- Lower tie between the two posts of a push handle on a platform cart.
- The posts are round tubes, 31.75 outside with 1.9 wall, parallel, with their axes 710 apart.
- Each has a 22.5 mm hole through its inner wall only, facing the other post, 155 above the knee where the handle starts to lean.
- A grip joins the posts 325 further up. A porter pushes it with up to 400 N, sometimes with one hand close to one post; the tie then helps to share the push.
- The posts are brought together over the tie before welding.
- Used and wiped daily, indoors.
- 200 a year.

Round tube of 22.225 mm slips into the 22.5 holes with about 0.3 of play, enough to assemble and little enough to weld.

The length is 692, cut square at both ends. Each end stands 7 inside the post's outer surface, so it closes the hole all round and is held while the weld is made, and it stops well short of the far wall. A square cut is enough because the hole hides the end; no fish-mouth has to be cut to fit a round post.

The worst case is a one-handed push. If the bar alone passed half of it, 200 N, to the other post, it would bend by 200 × 339 = 68 Nm at its ends. With a 1.9 mm wall that is 119 MPa, about half of S235's yield.

It is sawn from stock, welded in and powder-coated with the handle.

The model, in CadQuery:

```python
"""Handle bar."""

import cadquery as cq

CART_WALL = 1.9
BAR_D = 22.225
BAR_SHORT = 9
HANDLE_Y = 355

length = 2 * (HANDLE_Y - BAR_SHORT)

result = (
    cq.Workplane("XY")
    .circle(BAR_D / 2)
    .circle(BAR_D / 2 - CART_WALL)
    .extrude(length)
)
```
